A 1 inch ball valve seals on two rings, one at each side of a floating ball. We need 8,000 rings a year. Datum: ball centre, x along the pipe.
- The ball is a polished 41 mm sphere with a 25 mm bore. A flat 26.1 mm across surrounds each mouth.
- When the valve is shut, a slot runs along the top of the ball, its floor 14.6 mm above the pipe axis. The ring must still seal below it.
- Behind the ring is a flat cap face at x = 17 mm, bored 25 mm. Tightening the valve moves it 0.2 mm toward the ball.
- The ring slides into a 44.5 mm body bore.
- The stem's collar reaches x = 11 mm above the ball.
- At 63 bar the ball pushes with 4.5 kN, and must still turn easily.
- Water, air or oil, -10 to 110 °C.

The ring has to seal against a ball that slides on it under 4.5 kN, so it is PTFE, for low friction and resistance to all three fluids. It is turned from tube, which wastes little of the middle.

Its face is cut to the ball's own 20.5 mm radius. The contact band runs from 26.4 to 33.2 mm diameter, 3.4 mm wide measured radially. The 26.4 mm bore just clears the flat round the ball's mouth, so with the valve open the whole band rests on the sphere. It also stays outside the 25 mm flow bore.

With the valve shut, the slot takes the outer part of the band at the top and leaves 14.6 - 13.2 = 1.4 mm. That is the place to watch in leak tests.

The ring is 5 mm deep, which keeps it at least 0.8 mm from the stem's collar once the valve is tightened. At the bore only 1.3 mm of PTFE remains, but the cap's face backs it fully. The outside is 44.4 mm, an easy fit in the body.

The model, in build123d:

```python
"""Seat. The pipe's axis, x in the brief, is z here, counted from the ball's centre."""

from math import radians, tan
from build123d import *

CUT = Mode.SUBTRACT
BALL_D = 41
CAVITY_D = 44.5
SPIGOT_X = 17
SEAT_X, SEAT_LIP = 12, 13.2


def slope(angle):
    return tan(radians(angle))


def rod(d, z0, z1, *places, mode=Mode.ADD, draft=0):
    """A cylinder along z at each place; with draft, d holds at z1 and grows toward z0."""
    ends = [d / 2 + abs(z1 - z0) * slope(draft), d / 2][::1 if z1 > z0 else -1]
    with Locations(*[(*p, (z0 + z1) / 2) for p in places or [(0, 0)]]):
        Cone(*ends, abs(z1 - z0), mode=mode) if draft else Cylinder(d / 2, abs(z1 - z0), mode=mode)


with BuildPart() as seat:
    rod(CAVITY_D - 0.1, SEAT_X, SPIGOT_X)
    rod(2 * SEAT_LIP, SEAT_X, SPIGOT_X, mode=CUT)
    Sphere(BALL_D / 2, mode=CUT)

result = seat.part
```
